- Carries the cam that drives a laboratory pump's piston; a toothed belt turns it. We need 600 a year.
- Sizes in mm along the shaft from the cam's middle, plus toward the pulley.
- Cam: bore 17, from -8 to +8, keyway 5 wide and 2.3 deep.
- Bearings: 6203 (bore 17) from 17.9 to 29.9, locating the shaft; 6202 (bore 15) from -28 to -17, floating in its housing.
- Spacer, bore 15.2, between cam and 6202.
- Pulley: bore 15, from 39 to 67, with a like keyway.
- Timing flag: flat against the end at -35.5, with a central M4 screw and a 2 mm pin 5.3 off the axis, in line with both keyways.
- Assembly: the shaft enters from the pulley's side, 6203 already on it, through the waiting cam.
- Load: the cam's roller presses across the shaft with 2.31 kN, or 3.8 kN when the motor stalls at 8.6 N m on this shaft.

Everything on this shaft has to slide on from one end or the other, so the diameters fall away from a 22 mm collar in the middle. The collar fills the 9.9 mm between cam and 6203 and locates both. Toward the pulley follow 17.01 and 14.98 mm, toward the flag 16.98 and 15.01 mm.

Bending decides the material. At stall, 3.8 kN between bearing centres 46.4 mm apart gives 44 N m. The keyed section under the cam has about 396 mm³, so it sees 112 MPa. In delivery it is 68 MPa, reversing as the shaft turns. 42CrMo4 suits that; it is turned, and the bearing seats are ground.

The cam's seat ends 0.5 mm inside the cam's face, so the spacer presses on the cam and not on the shaft's step. Circlip grooves, 1.1 mm wide, hold both bearings.

The key slots are 3 mm deep with round ends, 12 mm long for the cam and 20 mm for the pulley. The flag's pin hole lies on the same side, so the flag can only go on in time with the cam.

The part in build123d (millimetres):

```python
"""Camshaft. z is measured from the cam's middle toward the pulley."""

from build123d import *

SPRING_PIN = (2, 10)
BLOCK = 60
CAM_W = 16
CAM_BORE = 17
BEARING, TAIL_BEARING, COLLAR_D, STUB_D = (17, 40, 12), (15, 35, 11), 22, 15  # a 6203 locates the shaft, a 6202 floats; the housing's bores are H7, the shaft's seats k5
SHAFT_FIT = BEARING[0] + 0.01
TAIL_FIT = TAIL_BEARING[0] + 0.01
BEARING_X, TAIL_X = BLOCK / 2 - BEARING[2] - 0.1, 2 - BLOCK / 2  # their left faces
SHAFT_LEFT = 35.5
SHAFT_RIGHT = 67
KEY_W = 5
KEY_SINK = 3
PULLEY_L = 28
FLAG_THREAD = 9
FLAG_PIN_R, FLAG_PIN_SINK = 5.3, 8  # times the flag to the cam's key
PITCH = {3: 0.5, 4: 0.7, 5: 0.8, 6: 1}
UP = (Align.CENTER, Align.CENTER, Align.MIN)
CUT = Mode.SUBTRACT
X = Vector(1, 0, 0)
Z = Vector(0, 0, 1)


def facing(way, *points):
    """Places whose z points that way; y stays up where it can."""
    return [Plane(point, X if way.Z else Z.cross(way), way).location for point in points]


def steps(*rounds, z=0, mode=Mode.ADD):
    """Cylinders end to end along z, each as diameter and length."""
    for d, length in rounds:
        with Locations((0, 0, z)):
            Cylinder(d / 2, length, align=UP, mode=mode)
        z += length


def rims(piece, *places):
    """The circular edges of these diameters and heights."""
    circles = piece.edges().filter_by(GeomType.CIRCLE)
    return [e for e in circles for d, z in places if abs(2 * e.radius - d) < 0.01 and (e.arc_center - Z * z).length < 0.01]


def tapped(d, depth, pitch=None):
    """A blind thread with its core hole."""
    pitch = pitch or PITCH[d]
    Hole(d / 2, depth)
    Hole((d - pitch) / 2, depth + 2 * pitch)


def ring(outside, bore, length, z=0):
    with BuildPart() as part:
        steps((outside, length), z=z)
        Hole(bore / 2)
    return part.part


SHAFT_KEYS = [(0, 12), (SHAFT_RIGHT - 13, 20)]  # middle, length
CLIP_D, TAIL_CLIP_D, CLIP_GROOVE = 16.2, 14.3, 1.1  # DIN 471
SHAFT_SEATS = [(TAIL_FIT, -SHAFT_LEFT, 0.5 - CAM_W / 2), (CAM_BORE - 0.02, 0.5 - CAM_W / 2, CAM_W / 2), (SHAFT_FIT, BEARING_X, SHAFT_RIGHT - PULLEY_L)]
stock = 0

with BuildPart() as shaft:
    for d, start, end in SHAFT_SEATS:
        steps((d + stock, end - start), z=start)
    steps((COLLAR_D, BEARING_X - CAM_W / 2), z=CAM_W / 2)
    steps((STUB_D - 0.02, PULLEY_L), z=SHAFT_RIGHT - PULLEY_L)
    leads = [(d + stock, start if start < 0 else end) for d, start, end in SHAFT_SEATS]
    chamfer(rims(shaft, (STUB_D - 0.02, SHAFT_RIGHT), *leads), 0.5)
    add(ring(COLLAR_D, CLIP_D, CLIP_GROOVE, z=BEARING_X + BEARING[2]), mode=CUT)
    add(ring(COLLAR_D, TAIL_CLIP_D, CLIP_GROOVE, z=TAIL_X - CLIP_GROOVE), mode=CUT)
    for (z, length), d in zip(SHAFT_KEYS, (CAM_BORE, STUB_D)):
        with BuildSketch(Plane.YZ.offset(d / 2 - KEY_SINK)):
            with Locations((0, z)):
                SlotOverall(length, KEY_W, rotation=90)
        extrude(amount=KEY_W, mode=CUT)
    with Locations(*facing(-Z, (0, 0, -SHAFT_LEFT))):
        tapped(4, FLAG_THREAD)
        with Locations((FLAG_PIN_R, 0)):
            Hole(SPRING_PIN[0] / 2, FLAG_PIN_SINK)

result = shaft.part
```
